A fitter sets a door closer's speed by hand with this part, which throttles oil at the edge of a 6 mm hole. The gap round it must be adjustable from nothing to about 0.05 mm, finely, and must stay as set. Depths are from a plane at the body's end: a 9 mm bore to 9 mm, an M8 x 1 thread to 18 mm, a 7 mm bore to 28 mm, and there the 6 mm hole begins. Oil enters the 7 mm bore between 18 and 27 mm deep, at up to 7.6 MPa in a slam. A 6.5 x 1.5 mm O-ring seals the 9 mm bore. Lips formed over the mouth, 1.3 mm deep, must stop the part from coming out, yet leave it more than two turns of travel. Each closer has two, so 400,000 are needed yearly.

The useful gap is a few hundredths of a millimetre, so the taper has to be slow. It loses 0.1 mm of diameter per millimetre, and one turn of the M8 x 1 thread therefore opens the gap by only 0.05 mm. The taper is 3.5 mm long, from 6.2 to 5.85 mm, and meets the 6 mm edge with 1.5 mm of its tip inside, which shuts the hole.

Behind it a 6.2 mm stem leaves room for oil in the 7 mm bore. The 8.9 mm head carries the O-ring in a 6.5 mm groove; squeezed by 17%, the ring seals and its friction holds the setting. A second groove gives the thread a run-out. The part is 25.8 mm long, so when shut its head lies 3.7 mm deep, 2.4 mm below the lips.

I turn it from C360 brass bar, which cuts cleanly and leaves a fine finish on the taper, and mill a screwdriver slot 1 mm wide.

The model, in CadQuery:

```python
"""Speed needle. z runs inward from the head's face, which lies 3.7 mm deep when the needle is shut.

SEAT_X and NEEDLE_X are measured from the body's middle, 95 mm in from the plane at its end.
"""

import cadquery as cq

GALLERY_D = 6
SEAT_X = -67
NEEDLE_M = 8
NEEDLE_BORE = 9
NEEDLE_GROOVE, NEEDLE_NECK, NEEDLE_THREAD, GROOVE_W, DRIVER_SLOT = 1.9, 4.7, 13.4, 2, 1
STEM_D, TAPER_L, TAPER, IN_SEAT = 6.2, 3.5, 0.1, 1.5
NEEDLE_X = -91.3
NEEDLE_L = SEAT_X - NEEDLE_X + IN_SEAT
NEEDLE_RING = (6.5, 1.5)


def turned(profile):
    """A round body about the Z axis, from (diameter, height) corners."""
    return (
        cq.Workplane("XZ")
        .polyline([(d / 2, z) for d, z in profile])
        .close()
        .revolve(360, (0, 0, 0), (0, 1, 0))
    )


NEEDLE_TIP = [(GALLERY_D - IN_SEAT * TAPER, NEEDLE_L), (STEM_D, NEEDLE_L - TAPER_L), (STEM_D, NEEDLE_THREAD + 0.7),
              (NEEDLE_M, NEEDLE_THREAD - 0.7)]

head, groove = NEEDLE_BORE - 0.1, NEEDLE_RING[0]
needle = turned([(0, NEEDLE_L), *NEEDLE_TIP, (NEEDLE_M, NEEDLE_NECK + GROOVE_W), (groove, NEEDLE_NECK + GROOVE_W),
                 (groove, NEEDLE_NECK), (head, NEEDLE_NECK), (head, NEEDLE_GROOVE + GROOVE_W),
                 (groove, NEEDLE_GROOVE + GROOVE_W), (groove, NEEDLE_GROOVE), (head, NEEDLE_GROOVE), (head, 0), (0, 0)])
needle = needle.cut(cq.Workplane("XY").box(NEEDLE_BORE, DRIVER_SLOT, 2 * DRIVER_SLOT))

result = needle
```
